Four separate blades make up a drone's propeller. This part seats them on the motor and drives them. Datum: the motor's axis and its flat top face.

- Motor: a pilot 7.97 mm across stands 7 mm high. Four M3 threads lie on a 23 mm circle.
- Blades: pivots at radius 20.5 mm, evenly spaced and midway between the threads. Each eye is 22 mm across. With its washers it makes a stack 7.7 mm high, held by an M5 screw.
- A locknut under each pivot is 6.2 mm high and 8 mm across flats.
- A plate above the blades shares their pull. It needs a support at its centre that takes an M3 screw.
- At 7,500 rpm each blade pulls outwards with 1.2 kN and lifts 25 N. Torque is 3 N m.
- The propeller should come off the motor in one piece.
- We need 1,600 a year.

A blade's pull of 1.2 kN, with bending from its lift on top, calls for a strong alloy: 7075-T6, milled and anodised. Seat, pilot bore and blade holes are cut in one set-up, so that the blades lie evenly round the axis.

A 30 mm boss stands on the motor. It is 7 mm high, which leaves 0.8 mm under the locknuts. Above it a 3 mm plate spreads into four lobes, 19 mm across, one under each blade.

The hub takes about half of the pull. The lift adds to that: 25 N at about 140 mm from the pivot is 3.5 N m, or some 330 N between hub and upper plate. At the 5.2 mm hole a lobe has 13.8 x 3 = 41 mm² left, so about 1 kN gives 24 MPa.

A 10 mm post rises 7.7 mm between the blades to carry the upper plate. The four M3 screws sit between the lobes and hold the propeller on their own.

CAD program (CadQuery, mm):

```python
"""Hub. The centre screw holds the hub plate to the post; only the four hub screws hold the propeller to the bell."""

from math import hypot
import cadquery as cq

CLEAR = {2: 2.4, 3: 3.4, 4: 4.5, 5: 5.2}
LEAD_IN = 0.4
PILOT_D = 8
PILOT_L = 7
BLADE_R = 20.5
LOBE_D = 19
HUB_PCD, HUB_BOSS_D, HUB_BOSS_H, HUB_T, HUB_POST_D, HUB_FILLET = 23, 30, 7, 3, 10, 3.2
EYE_T = 6
WASHER_T = 0.5
WAVE_ROOM = 0.7
BLADE_GAP = EYE_T + 2 * WASHER_T + WAVE_ROOM
HUB_TOP = HUB_BOSS_H + HUB_T

C = LEAD_IN

# Four lobes, one for each blade, rounded where they meet the centre
clover = (
    cq.Workplane("XY", origin=(0, 0, HUB_BOSS_H))
    .circle(HUB_BOSS_D / 2)
    .extrude(HUB_T)
    .polarArray(BLADE_R, 0, 360, 4)
    .circle(LOBE_D / 2)
    .extrude(HUB_T)
    .edges("|Z")
    .filter(lambda e: hypot(e.Center().x, e.Center().y) < HUB_BOSS_D / 2 + 0.1)
    .fillet(HUB_FILLET)
)

post = cq.Workplane("XY").circle(HUB_POST_D / 2).extrude(HUB_TOP + BLADE_GAP)

pilot = (
    cq.Workplane("XZ")
    .polyline([(0, 0), (PILOT_D / 2 + C, 0), (PILOT_D / 2, C), (PILOT_D / 2, PILOT_L + 1), (0, PILOT_L + 1)])
    .close()
    .revolve(360, (0, 0), (0, 1))
)

result = (
    cq.Workplane("XY")
    .circle(HUB_BOSS_D / 2)
    .extrude(HUB_BOSS_H)
    .union(clover)
    .union(post)
    .cut(pilot)
    .faces(">Z")
    .workplane(origin=(0, 0, 0))
    .hole(3)
    .polarArray(HUB_PCD / 2, 45, 360, 4)
    .hole(CLEAR[3])
    .polarArray(BLADE_R, 0, 360, 4)
    .hole(CLEAR[5])
)
```
